Please design the hinged lid over the dust bin of a round robot vacuum. It is the face that customers see first.

All positions are from the floor under the robot's centre, x rearward. The lid rests at z 79 on a ring out to radius 160; the deck lies at z 77. A recess in the front of that ring, 30 mm wide and 1 mm deep, lets a fingernail under the lid. It turns by 98 degrees about an axis at x 114.5, z 73.8. Two hinge arms, 18 mm wide at y ±94, meet its underside from x 86 to 101.5. A fixed panel starts at x 104.4, top at z 81. A turret ring of 42 mm radius stands at (106, 0). A key with its ring, 32 x 30 mm with 12 mm corners, comes through at (-114, 0), and a 3 mm lamp at (92, -118). A magnet in the deck, flush at (-146, 0), holds the lid shut.

Hands press on it and lift it daily. 100,000 a year.

A glossy face needs a polished mould and no marks from behind, so I keep the lid a plain 2 mm ABS disc with very little on its underside. If a hand presses the middle, it bows 2 mm and then bears on the deck.

The rear edge needs care. As the lid opens, that edge swings up and back toward the fixed panel. A square edge would move back about 1.2 mm before it clears the panel, and the gap is only 0.8 mm. I therefore slope the edge, with the underside 1.5 mm further forward, and it passes.

Low kerbs, 1.2 mm high, place the hinge arms sideways before they are welded on; nothing on the lid stops them along x, so the welding jig must set them there. A thin ring at (-146, 0) holds a 6 x 1.5 mm magnet, whose face stays 0.5 mm above the deck's. Key and lamp pass with 0.4 and 0.3 mm of play all round.

CAD program (build123d, mm):

```python
"""Lid."""

from math import atan2, cos, radians, tan
from build123d import *

DRAFT = 1.0
SIDES = (-1, 1)  # left, right
LID_R, LID_TOP, SEAM_X, SEAM_GAP = 160, 81, 104, 0.8
KEY_X = -114
KEY_L = 32
KEY_W = 30
KEY_R = 12
LAMP_AT, LAMP_D = (92, -118), 3
TURRET_X = 106
TURRET_RING_R = 42
TURRET_GAP = 1.2
LID_UNDER = 79
HINGE_Y = 94
HINGE_W = 18
HINGE_PAD_X = 86
MAGNET_X, MAGNET_D, MAGNET_H = -146, 6, 1.5
SIDE = Plane.XZ


def disc(diameter, at=(0, 0)):
    return lambda inset: Wire.make_circle(diameter / 2 - inset, Plane((*at, 0)))


def rounded(*corners):
    """A polygon through corners (x, y, radius)."""
    area = sum(a[0] * b[1] - a[1] * b[0] for a, b in zip(corners, corners[1:] + corners[:1]))
    corners = corners if area > 0 else corners[::-1]

    def wire(inset):
        turns = []
        for before, (x, y, radius), after in zip(corners[-1:] + corners[:-1], corners, corners[1:] + corners[:1]):
            corner = Vector(x, y)
            come, go = (corner - Vector(*before[:2])).normalized(), (Vector(*after[:2]) - corner).normalized()
            turn = atan2(come.cross(go).Z, come.dot(go))
            inward, hand = Vector(-come.Y - go.Y, come.X + go.X).normalized(), 1 if turn > 0 else -1
            corner += inward * (inset / cos(turn / 2))
            radius = max(radius - hand * inset, 0.2) if radius else 0
            reach = radius * tan(abs(turn) / 2)
            turns.append((corner - come * reach, corner + inward * (hand * radius * (1 / cos(turn / 2) - 1)), corner + go * reach))
        return chain(turns)
    return wire


def chain(turns):
    """Arcs (start, middle, end) and the lines between them."""
    edges = []
    for (start, middle, end), following in zip(turns, turns[1:] + turns[:1]):
        if (end - start).length > 1e-6:
            edges.append(Edge.make_three_point_arc(start, middle, end))
        edges.append(Edge.make_line(end, following[0]))
    return Wire(edges)


def rect(x0, x1, y0, y1, radius=0):
    return rounded((x0, y0, radius), (x1, y0, radius), (x1, y1, radius), (x0, y1, radius))


def box_at(at, length, width, radius=0):
    return rect(at[0] - length / 2, at[0] + length / 2, at[1] - width / 2, at[1] + width / 2, radius)


def drafted(outline, z0, z1, draft=DRAFT, inset=0, on=Plane.XY, corner=0):
    """The outline, true at z0 and drawn in by the draft toward z1, where its edge has the corner's radius."""
    first = outline(inset).moved(Pos(0, 0, z0))
    if draft:
        body = Solid.make_loft([first, outline(inset + abs(z1 - z0) * tan(radians(draft))).moved(Pos(0, 0, z1))], ruled=True)
    else:
        body = Solid.extrude(Face(first), (0, 0, z1 - z0))
    if corner:
        body = body.fillet(corner, body.faces().sort_by(Axis.Z, reverse=z1 > z0)[0].edges())
    return body.moved(on.location)


def pad(outlines, z0, z1, draft=DRAFT, inset=0, on=Plane.XY, mode=Mode.ADD, corner=0):
    add([drafted(outline, z0, z1, draft, inset, on, corner) for outline in (outlines if isinstance(outlines, list) else [outlines])], mode=mode)


def pocket(outlines, z0, z1, draft=DRAFT, inset=0, on=Plane.XY, corner=0):
    pad(outlines, z0, z1, draft, inset, on, Mode.SUBTRACT, corner)


def trim(outline, z0, z1, draft=0, inset=0, on=Plane.XY):
    pad(outline, z0, z1, draft, inset, on, Mode.INTERSECT)


def holes(places, diameter, z0, z1, draft=0, on=Plane.XY):
    pocket([disc(diameter, at) for at in places], z0, z1, draft, on=on)


def lathed(*profile, at=(0, 0)):
    """A body of revolution about z through (r, z) or (r, z, fillet)."""
    section = Face(rounded(*[(*point, 0)[:3] for point in profile])(0)).moved(SIDE.location)
    return Solid.revolve(section, 360, Axis.Z).moved(Pos(*at, 0) * Rot(0, 0, 97))


def ring(inner, outer, z0, z1, at=(0, 0)):
    return lathed((inner / 2, z0), (outer / 2, z0), (outer / 2, z1), (inner / 2, z1), at=at)


KEY = box_at((KEY_X, 0), KEY_L, KEY_W, KEY_R)


def top_disc():
    """The glossy disc that lid and rear panel are cut from."""
    add(lathed((0, LID_UNDER), (LID_R, LID_UNDER), (LID_R - 0.1, LID_TOP, 0.8), (0, LID_TOP)))
    holes([(TURRET_X, 0)], 2 * (TURRET_RING_R + TURRET_GAP), LID_UNDER, LID_TOP)


with BuildPart() as lid:
    top_disc()
    edge = SEAM_X - SEAM_GAP / 2
    trim(rounded((-200, LID_UNDER, 0), (edge - 1.5, LID_UNDER, 0), (edge, LID_TOP - 0.4, 0), (edge, LID_TOP, 0), (-200, LID_TOP, 0)), -200, 200, on=SIDE)
    pocket(KEY, LID_UNDER, LID_TOP, 0, -0.4)
    holes([LAMP_AT], LAMP_D + 0.6, LID_UNDER, LID_TOP)
    # the magnet's seat, and kerbs that locate the hinges
    add(ring(MAGNET_D, MAGNET_D + 2.4, LID_UNDER - MAGNET_H, LID_UNDER, (MAGNET_X, 0)))
    pad([box_at((HINGE_PAD_X + 4, s * HINGE_Y + k * (HINGE_W / 2 + 0.7)), 8, 1.2) for s in SIDES for k in SIDES], LID_UNDER, LID_UNDER - 1.2, 0)

result = lid.part
```
